Design the long side of a shallow buffer tank for DNA gels. It is cemented to the edge of a 10 mm floor and between two end walls 160 mm apart, and the lid lands on it 32 mm above the floor's underside, the datum. Buffer stands at 18 mm, over troughs in the floor whose bottoms are at 3 mm. The gel tray inside has a handle at mid-length, 60 mm long, from 23.5 to 31 mm high, with lower corners of 3.5 mm radius; it reaches 3.7 mm outward from the wall's inner face and must lift straight out. About 1 ml of hydrogen a minute has to escape with the lid on. The lid's skirt hangs 9.7 mm outside the inner face. A hand may press on the lid with 30 N, and the user wants to see the gel from the side.

Clear 3 mm acrylic is enough here: the liquid is only 15 mm deep, and the sheet cements well to the floor and end walls. The blank is 160 x 32 mm, routed so that the edges are clean for solvent cement.

One notch in the top edge does two jobs. It is 60.6 mm wide, so the handle has 0.3 mm at each end and the tray is held in place lengthwise. Its sill is at 23 mm: 0.5 mm under the handle and 5 mm above the buffer. The handle stops 1 mm below the lid, and hydrogen leaves through that slot. The notch's 3.5 mm corners follow the handle and suit the cutter.

The part in OpenSCAD (millimetres):

```openscad
// Side wall. The notch holds the tray by its handle, and lets the hydrogen out.
// Drawn lying flat: y is the height above the floor's underside, z the thickness.

$fn = 96;

SHEET = 3;
PLAY = 0.3;
HANDLE_L = 60;
HANDLE_R = 3.5;
BODY_L = 196;
BODY_H = 32;
END_T = 18;
INNER_L = BODY_L - 2 * END_T;
SILL_Z = 23;

module rounded_rectangle(length, height, radius) {
    offset(r = radius)
        square([length - 2 * radius, height - 2 * radius], center = true);
}

module wall() {
    linear_extrude(SHEET)
        difference() {
            translate([-INNER_L / 2, 0])
                square([INNER_L, BODY_H]);
            translate([0, BODY_H])
                rounded_rectangle(HANDLE_L + 2 * PLAY, 2 * (BODY_H - SILL_Z), HANDLE_R);
        }
}

wall();
```
